- One sits on each side of a solder reel and keeps it in place along a level spindle. The inner one stays put; the outer one comes off by hand at each reel change.
- Spindle: 15.7 mm in diameter, 108 mm long, plain but for a 4 mm cross hole 6 mm from its free end.
- Reel: 16 mm bore, up to 80 mm long and 1 kg. Its weight rests on the spindle, not on this part.
- A felt washer, 26 mm outside, 16 mm inside and 2.6 mm thick when squeezed, lies between reel and outer collar. It must be pressed evenly, to keep the reel from running on.
- With the longest reel, 25.4 mm of spindle are left for both collars together.
- Axial load: a few newtons of squeeze.
- Position must be adjustable along the spindle.
- 400 a year.

Both places can use the same ring, turned from 6061-T6 bar.

The 16 mm bore slides freely on the 15.7 mm spindle, and a chamfer at one end helps it on. The outside is 26 mm, equal to the felt washer, so the whole washer is pressed. It also overlaps the reel's bore by 5 mm all round.

The width is 12 mm. Two rings take 24 mm of the 25.4 mm that the longest reel leaves.

One radial M3 thread at mid-width locks the ring anywhere along the spindle. With the longest reel the outer ring's screw comes level with the cross hole, so that ring is turned a quarter turn away from the hole before the screw is tightened. The wall gives it 5 mm of thread. The inner ring takes a set screw there, and the outer one a thumb screw, so a reel is changed without tools. A few newtons of axial load need no flat or groove in the spindle.

CAD program (CadQuery, mm):

```python
"""Reel collar."""

import cadquery as cq

LEAD_IN = 0.3
REEL_BORE = 16
RING_D = 26
RING_W = 12

collar = (
    cq.Workplane("XY")
    .circle(RING_D / 2)
    .circle(REEL_BORE / 2)
    .extrude(RING_W)
    .faces("<Z")
    .edges(cq.selectors.RadiusNthSelector(0))
    .chamfer(LEAD_IN)
)

cross_hole = (
    cq.Workplane("YZ", origin=(0, 0, RING_W / 2))
    .circle(3 / 2)
    .extrude(RING_D)
)

result = collar.cut(cross_hole)
```
